Dark front window of a robot's headlamp. By day the lamp should look black, with a white C of light in it.

- It is bonded into a recess with corners at (0, 0), (129, 0), (127, 53), (12, 56) and (0, 48) mm. They are rounded by 3 mm, but for 5 and 6 mm at the second and third.
- A light guide stands through it, 3 mm above the recess's ledge. It is a C about 6 mm wide that fills x = 7 to 123 and y = 7 to 51 and is open toward x = 0. The two should finish flush.
- Left and right lamps are mirror images; one part for both is wanted.
- Sun, rain and grit, -10 to 40 °C.
- 240 a year.

The window is flat and has no load, so I cut it by laser from tinted acrylic sheet. The laser leaves a clean edge along the narrow C, and there is no tool to pay for.

Sheet of 3 mm brings the front flush with the guide. The outline is the recess drawn in by 0.2 mm all round, enough for adhesive and for the heat of the sun.

The C is cut right through, so that white light leaves the guide without crossing the tint. Because the C is open on one side, the middle stays joined to the border there, and the lens remains a single piece to bond. I cut the slot to the guide's nominal outline, and the guide itself is made slightly smaller. Left open, that gap lets rain in, and the middle is a tongue about 108 mm long, held at one end only: 1 N at its tip, less than a wipe with a cloth, bends it by about 2 mm. So the guide is bonded into the slot along both its sides and across its two ends, with a thin clear acrylic adhesive. That shuts the gap and makes lens and guide one plate, held round its edge: 1 N in the middle bends it by about 0.18 × 1 × 55² / (3000 × 3³) = 0.007 mm. The lens is annealed at 80 °C before that, or its laser-cut edges may craze.

With no chamfer or step on either face, the lens can be turned over, and the same part fits the left lamp and the right.

The model, in CadQuery:

```python
"""Lamp lens. The recess's corner (0, 0) lies at x = 13, y = 7 here."""

import cadquery as cq

LENS_PLAN = [(13, 7), (142, 7, 5), (140, 60, 6), (25, 63), (13, 55)]
GUIDE_PLAN = [(20, 14), (136, 14, 6), (134, 55, 6), (28, 58), (21, 52), (128, 49, 2), (130, 20, 2), (20, 20)]
LENS_T = 3


def shape(points, radius):
    """A polygon with round corners; a point's third number is a radius of its own."""
    outline = cq.Wire.makePolygon([cq.Vector(*p[:2]) for p in points], close=True)
    face = cq.Face.makeFromWires(outline)
    for x, y, *own_radius in points:
        corner = min(face.Vertices(), key=lambda v: (v.Center() - cq.Vector(x, y)).Length)
        face = face.fillet2D(own_radius[0] if own_radius else radius, [corner])
    return face.outerWire()


lens = cq.Workplane("XY").add(shape(LENS_PLAN, 3)).toPending().offset2D(-0.2).extrude(LENS_T)

# the guide is bonded in here all round, against rain and to hold the middle
guide = cq.Workplane("XY").add(shape(GUIDE_PLAN, 1)).toPending().extrude(LENS_T)

result = lens.cut(guide)
```
